Each end of a stainless sealing band has to be held down on the deck of a linear stage. The band is 16.5 mm wide and 0.15 mm thick, and lies flat there. A moving table lifts it further along and tugs at it lightly on every stroke.

Two M2.5 threads are ready in the deck, 20.5 mm apart on a line across the band, 5 mm from the stage's end. The inner one, nearer the stage's middle line, begins 2.5 mm down, under a cover of that thickness with 2.9 mm holes, which the same screw holds down. From 2.3 mm inward of this thread the cover arches upward at about 40 degrees. Measured from the inner thread, the band's edges lie at 2.5 and 19 mm. The screws have button heads 4.7 mm across. The band must come off with a hex key for cleaning and oiling, many times over the years. Buffers and solvents may drip here. With four per stage, we need 160 a year. At one end of the stage cable connectors hang over the clamps, about 14 mm above the deck; nothing else limits the height.

The two screws pass outside the band, so the band needs no holes and the clamp is simply a bar across it. Laser-cut 304 sheet suits 160 small flat pieces and stands the drips and repeated use. It is blackened.

The bar is 24.7 x 6.5 mm. Its ends reach 2.1 mm past the screws, so the 4.7 mm heads overhang them by 0.25 mm. The holes are 2.7 mm, close on M2.5, because the cover's arch is near and the bar should not wander. The band's outer edge comes within 1.5 mm of a screw's centre, which leaves 0.25 mm to the thread.

The arch sets this length. Lying on the band, the bar's inner end clears the arch by 0.38 mm, while the bar can shift 0.1 mm on the screws and the cover 0.2 mm. Ends that reach 2.4 mm past the screws would support the whole heads, but leave only 0.08 mm, and the bar could ride up on the arch.

At 1.5 mm the bar is ten times as thick as the band. The band holds it 0.15 mm off the deck, so the screws' pull goes into the band and not into the deck. The corners are rounded to 2 mm for fingers. There is a 2 mm hole in the middle.

The part in CadQuery (millimetres):

```python
"""Band clamp. The origin is midway between the screws, 10.25 mm from the inner thread; z = 0 is the face on the band."""

import cadquery as cq

CLEAR = {2.5: 2.9, 3: 3.4, 4: 4.5, 5: 5.5}
CLAMP_SCREWS_X = (17.5, 38)
CLAMP_W = 6.5
CLAMP_T = 1.5
CLAMP_PITCH = CLAMP_SCREWS_X[1] - CLAMP_SCREWS_X[0]
CLAMP_L, CLAMP_R, CLAMP_EYE = CLAMP_PITCH + 4.2, 2, 2  # this length keeps the inner end off the cover's arch

result = (
    cq.Workplane("XY")
    .box(CLAMP_L, CLAMP_W, CLAMP_T, centered=(True, True, False))
    .edges("|Z")
    .fillet(CLAMP_R)
    .faces(">Z")
    .workplane(origin=(0, 0, CLAMP_T))
    .hole(CLAMP_EYE)
    .rarray(CLAMP_PITCH, 1, 2, 1)
    .hole(CLEAR[2.5] - 0.2)
)
```
